- Sits on a gearmotor's shaft and drives a 45-tooth brass gear of module 0.8, 20° pressure angle, at a centre distance of 25.2 mm.
- The same piece serves two drives in a camera head: turning and panning.
- Shaft: 3 mm, with a flat 1 mm from its centre. Retaining compound holds the pinion on it.
- The mating gears are 4 and 5 mm wide.
- In the tighter place the gear room is 8.5 mm high.
- Load: 0.6 N m peak, slow and in both directions.
- Greased, dry, clean.
- 120 a year.

Centre distance and module fix the teeth: 2 × 25.2 / 0.8 = 63, less 45, leaves 18. That is just enough for a 20° tooth without undercut.

At 0.6 N m the tooth force is 0.6 / 0.0072 = 83 N. On a face of 4 mm the root stress is about 83 / (4 × 0.8 × 0.3) = 86 MPa, which free-cutting brass stands. A 4 mm face also matches the narrower gear, so one pinion serves both drives.

The bore is 3 mm with a flat, so the shaft drives by shape and not by friction alone. Nothing in that shape stops the pinion from sliding along the shaft: the retaining compound does, so bore and shaft are degreased before it goes on, and the teeth are greased after it has cured. Between bore and tooth root there are 4.7 mm of metal. Each tooth is thinned by 0.05 mm for backlash.

The blank is turned from bar, broached for the flat and hobbed. It has no hub, which keeps it low in the gear room.

The model, in CadQuery:

```python
"""Head pinion."""

from math import acos, cos, degrees, pi, radians, sin, sqrt, tan
import cadquery as cq

SIDES = (-1, 1)  # the two flanks of a tooth
HEAD_MODULE = 0.8
HEAD_PINION = 18
HEAD_GEAR_T = 4


def polar(radius, angle):
    return radius * cos(radians(angle)), radius * sin(radians(angle))


def flank(module, teeth, backlash):
    """Radius and half angle of a 20 degree involute tooth at its root, and at three places up to its tip."""
    pitch, involute = module * teeth / 2, lambda a: tan(a) - a
    base, root, tip = pitch * cos(radians(20)), pitch - 1.25 * module, pitch + module
    half = lambda r: degrees((pi * module / 2 - backlash) / (2 * pitch) + involute(radians(20)) - involute(acos(min(1, base / r))))
    low = max(base, root + 0.3 * module)
    return [(r, half(r)) for r in (root, low, (low + tip) / 2, tip)]


def gear_outline(module, teeth, backlash):
    """A spur gear's outline, with a tooth on +x."""
    rows, step = flank(module, teeth, backlash), 360 / teeth
    root, root_half = rows[0]
    tip = rows[3][0]
    outline = cq.Workplane("XY").moveTo(*polar(root, -root_half))
    for k in range(teeth):
        a, b = ([polar(r, k * step + s * half) for r, half in rows] for s in SIDES)
        outline = (
            outline.lineTo(*a[1])
            .threePointArc(a[2], a[3])
            .threePointArc(polar(tip, k * step), b[3])
            .threePointArc(b[2], b[1])
            .lineTo(*b[0])
            .threePointArc(polar(root, (k + 0.5) * step), polar(root, (k + 1) * step - root_half))
        )
    return outline.close()


HEAD_BACKLASH = 0.05
HEAD_SHAFT = 3
HEAD_FLAT = 1

pinion = gear_outline(HEAD_MODULE, HEAD_PINION, HEAD_BACKLASH).extrude(HEAD_GEAR_T)

# for the 3 mm motor shaft with its flat
half_flat = sqrt((HEAD_SHAFT / 2) ** 2 - HEAD_FLAT**2)
bore = (
    cq.Workplane("XY")
    .moveTo(HEAD_FLAT, half_flat)
    .threePointArc((-HEAD_SHAFT / 2, 0), (HEAD_FLAT, -half_flat))
    .close()
    .extrude(HEAD_GEAR_T)
)

result = pinion.cut(bore)
```
